Where a cylinder's slider ends, a steel dust band comes down from inside it and must lie flat on the tube again. I need a wiper there that lays the band down and keeps chips from riding in on it.

Datum is the top of the band when flat. The band is 16 mm wide and 0.15 mm thick, and pushes up with an estimated 4 to 8 N. It lies in a recess of the tube 16.4 mm wide, whose edges stand 0.15 mm above the datum. The wiper sits in a pocket in the back of a plastic end cover 6 mm thick, with the slider's metal end behind it. That end is open over its middle 17.6 mm, where the band comes out. The cover's lower edge is 1.15 mm above the datum. Steel stops begin at 6 mm, and the cover has its full thickness only over a width of 23 mm.

It rubs at up to 1 m/s, at 5 to 60 °C, with traces of grease. It should go in by hand, without glue. 20,000 a year.

A lip that presses on the band and gives way to a chip has to be rubber. NBR stands the grease, and the shape is flat enough for a simple two-part mould.

The piece is 3 mm thick, half the cover's depth, so the cover can close over its front. The body is 16 mm wide, as wide as the band. Wings widen it to 20 mm between 3.15 and 4.85 mm above the datum. They hang in the cover's pocket, but the slider's end backs only the outer 1.2 mm of each, and that alone doesn't hold them safely. With 4 N on the lip and a friction of 0.5, the band drags it toward the slider with 2 N. Unless friction in the pocket holds it, a full 3 mm of rubber of about 5 MPa then bows some 4 mm into the opening, enough to draw the wings out. So over the height of the wings the rubber is cut back from 3 to 2 mm, and a loose stainless strip of 20 x 1.7 x 1 mm, with the wings' rounded corners, lies behind it. The strip spans the opening and bends less than 0.1 mm under the drag, and the slider's end shuts both in without glue. The strip is a piece of its own; the model below is the rubber.

The lip is drawn 0.1 mm below the band's top. The pocket's 0.1 mm of play above the wings can use that up, so it is the band's own upward push that keeps the two together. It is 0.8 mm thick and lies at the outer face, where it meets chips first. Behind it a bevel rises 3 mm toward the slider, so the band runs down under the lip and doesn't catch on an edge.

CAD program (CadQuery, mm):

```python
"""Scraper. Its lip lays the band down and wipes it.

z is up from the underside of the tube, so the top of the flat band, the brief's datum, lies at z = 36.85.
y runs outward from the slider's end.
"""

import cadquery as cq

TRACK_Z = 37
BAND_T, BAND_SEAT = 0.15, 0.3
BAND_Z = TRACK_Z - BAND_SEAT
SCRAPER_T, SCRAPER_W, SCRAPER_WING_W, SCRAPER_Z = 3, 16, 20, (40, 41.7)
SCRAPER_LIP_Z = BAND_Z + BAND_T - 0.1  # drawn free, pressing on the band
BACKING_T = 1  # loose stainless strip behind the wings, a piece of its own, which spans the slider's opening


def both_sides(half):
    return [*half, *[(-u, v) for u, v in reversed(half)]]


body, wing = SCRAPER_W / 2, SCRAPER_WING_W / 2
scraper_face = both_sides([(body, SCRAPER_LIP_Z), (body, SCRAPER_Z[0]), (wing, SCRAPER_Z[0]), (wing, SCRAPER_Z[1])])

scraper = (
    cq.Workplane("XZ")
    .polyline(scraper_face)
    .close()
    .extrude(-SCRAPER_T)
    .edges("|Y")
    .edges("<X or >X")
    .fillet(0.5)
)

lead_in = (
    cq.Workplane("YZ")
    .polyline([(0, SCRAPER_LIP_Z), (SCRAPER_T - 0.8, SCRAPER_LIP_Z), (0, SCRAPER_LIP_Z + 3)])
    .close()
    .extrude(SCRAPER_W, both=True)
)

# Room for the strip, cut clear of the back and the top
backing_room = (
    cq.Workplane("YZ")
    .polyline([(-1, SCRAPER_Z[0]), (BACKING_T, SCRAPER_Z[0]), (BACKING_T, SCRAPER_Z[1] + 1), (-1, SCRAPER_Z[1] + 1)])
    .close()
    .extrude(SCRAPER_WING_W, both=True)
)

result = scraper.cut(lead_in).cut(backing_room)
```
